A robot's mast ends in a bearing housing, 90 mm across, with four M5 threads on a 72 mm circle, at 45 degrees to the robot's length. A plate on top of it, centred on the mast's axis, must hold up the plastic visor below at four points, 30 and 90 mm behind the axis and 75 mm to each side. It also carries a cover on four M4 pillars, 60 mm ahead, behind, left and right, and the camera's worm drive. The drive's flat foot covers the two left-hand M5 threads; it pivots on an M4 screw 21 mm behind and 45.6 mm left, and is locked by an M5 screw 13.5 mm ahead. It reacts with up to 220 N. The plate is lowered over a 52.2 mm worm wheel that is already in place. A cable loom rises 72 mm behind and 36 mm right. A removable band, 250 × 226 mm inside, closes round the plate. Make 100 a year.

Several units meet on one level here, so the simplest answer is a flat plate that they all screw to. It is laser-cut from 5 mm 6061-T6, then tapped and countersunk in a jig. Five millimetres give an M4 screw seven turns of thread, so nothing needs a nut underneath, where the visor would hide it.

The four screws into the housing are countersunk. Two of them lie under the drive's foot, which has to rest flat and swing while the gears are set.

The middle hole is 54 mm, so the plate passes the 52.2 mm wheel on its way down. A 30 mm hole lets the loom through.

The outline is 249.2 × 225.2 mm, which leaves 0.4 mm to the band on each side: the plate's edge guides the band, and it still slides off. The corners have a radius of 90 mm.

The model, in build123d:

```python
"""Pan plate. The mast's axis is z, x points forward and y to the left; heights count from the floor, so the plate's underside lies at 802."""

import math
from build123d import *

Z = Vector(0, 0, 1)
DOWN = (Align.CENTER, Align.CENTER, Align.MAX)
FLIP = Rot(180, 0, 0)
HOME = Location()
CLEAR = {3: 3.4, 4: 4.5, 5: 5.5, 6: 6.6, 8: 9, 10: 10.5, 12: 12.3, 22: 22.3}


def cos(angle):
    return math.cos(math.radians(angle))


def both(*places):
    """All the places on the left, then their twins on the right."""
    twin = lambda v: Vector(v.X, -v.Y, v.Z)
    planes = [Plane(at) for at in places]
    return [*places, *(Plane(twin(p.origin), twin(p.x_dir), twin(p.z_dir)).location for p in planes)]


def ring(count, circle, z=0, start=0):
    return [Rot(0, 0, start + 360 * k / count) * Pos(circle / 2, 0, z) for k in range(count)]


def moved(places, z, flip=False):
    return [at * Pos(0, 0, z) * (FLIP if flip else HOME) for at in places]


def rounded(corners):
    """A face through corners (u, v) or (u, v, radius)."""
    with BuildSketch() as face:
        Polygon(*[c[:2] for c in corners], align=None)
        for u, v, radius in (c for c in corners if len(c) > 2):
            fillet(face.vertices().sort_by_distance((u, v, 0))[0], radius)
    return face.sketch


def grown(corners, by):
    """The corners of an anticlockwise outline, moved outward."""
    out = []
    for before, corner, after in zip([corners[-1], *corners], corners, [*corners[1:], corners[0]]):
        a, b = (Vector(q[0] - p[0], q[1] - p[1]).normalized() for p, q in ((before, corner), (corner, after)))
        shift = (a + b).cross(Z) * (by / (1 + a.dot(b)))
        out.append((corner[0] + shift.X, corner[1] + shift.Y, *(r + math.copysign(1, a.cross(b).Z) * by for r in corner[2:])))
    return out


def block(corners, low, high, edge=0, plane=Plane.XY):
    """An outline extruded from low to high, with its upper edge rounded."""
    with BuildPart() as part:
        extrude((plane.offset(low) * rounded(corners)).faces(), high - low, dir=plane.z_dir)
        if edge:
            fillet(part.faces().sort_by(Axis(plane.origin, plane.z_dir))[-1].edges(), edge)
    return part.part


def oblong(length, width, radius, x=0, y=0):
    return [(x + a * length / 2, y + b * width / 2, radius) for a, b in ((1, -1), (1, 1), (-1, 1), (-1, -1))]


def drill(places, diameter, depth):
    """Holes into the piece being built, down each place's z."""
    with Locations(*places):
        Cylinder(diameter / 2, depth, align=DOWN, mode=Mode.SUBTRACT)


def sink(places, thread, depth):
    """Clearance holes, countersunk for ISO 10642."""
    drill(places, CLEAR[thread], depth)
    with Locations(*places):
        Cone(thread / 2, 1.12 * thread, 0.62 * thread, align=DOWN, mode=Mode.SUBTRACT)


WALL = 3.5  # formed ABS
MAST_W, MAST_R = 230, 45
COLLAR_TOP = 802
BAND = oblong(254, MAST_W, MAST_R)
BAND_T = 2
BAND_PLAY = 0.2
PAN_PLATE, PAN_PLATE_T = [(x, y, 90) for x, y, _ in grown(BAND, -BAND_T - 2 * BAND_PLAY)], 5
PAN_FLOOR = COLLAR_TOP + PAN_PLATE_T
HOUSING_SCREWS = ring(4, 72, PAN_FLOOR, 45)
VISOR_SCREWS = both(*(Pos(x, 75, COLLAR_TOP - WALL) * FLIP for x in (-30, -90)))
PILLARS = ring(4, 120, PAN_FLOOR)
BAND_LOOM = [Pos(-72, -36, PAN_FLOOR)]
MODULE = 1
TEETH = 50
WORM_PITCH_D = 12
LEAD_ANGLE = math.degrees(math.asin(MODULE / WORM_PITCH_D))
WHEEL_PITCH_D = MODULE * TEETH / cos(LEAD_ANGLE)
CENTRES = (WHEEL_PITCH_D + WORM_PITCH_D) / 2
DRIVE_H = 25
BRACKET_FLOOR = 5
DRIVE_PIVOT, DRIVE_SETTER = (Pos(x, CENTRES + 14.5, BRACKET_FLOOR - DRIVE_H) for x in (-21, 13.5))
PAN_DRIVE = Pos(0, 0, PAN_FLOOR + DRIVE_H)

with BuildPart() as part:
    add(block(PAN_PLATE, COLLAR_TOP, PAN_FLOOR))
    drill([Pos(0, 0, PAN_FLOOR)], 54, PAN_PLATE_T)
    drill(BAND_LOOM, 30, PAN_PLATE_T)
    drill(PILLARS + moved(VISOR_SCREWS, -WALL) + moved([PAN_DRIVE * DRIVE_PIVOT], -BRACKET_FLOOR), 4, PAN_PLATE_T)
    drill(moved([PAN_DRIVE * DRIVE_SETTER], -BRACKET_FLOOR), 5, PAN_PLATE_T)
    sink(HOUSING_SCREWS, 5, PAN_PLATE_T)

result = part.part
```
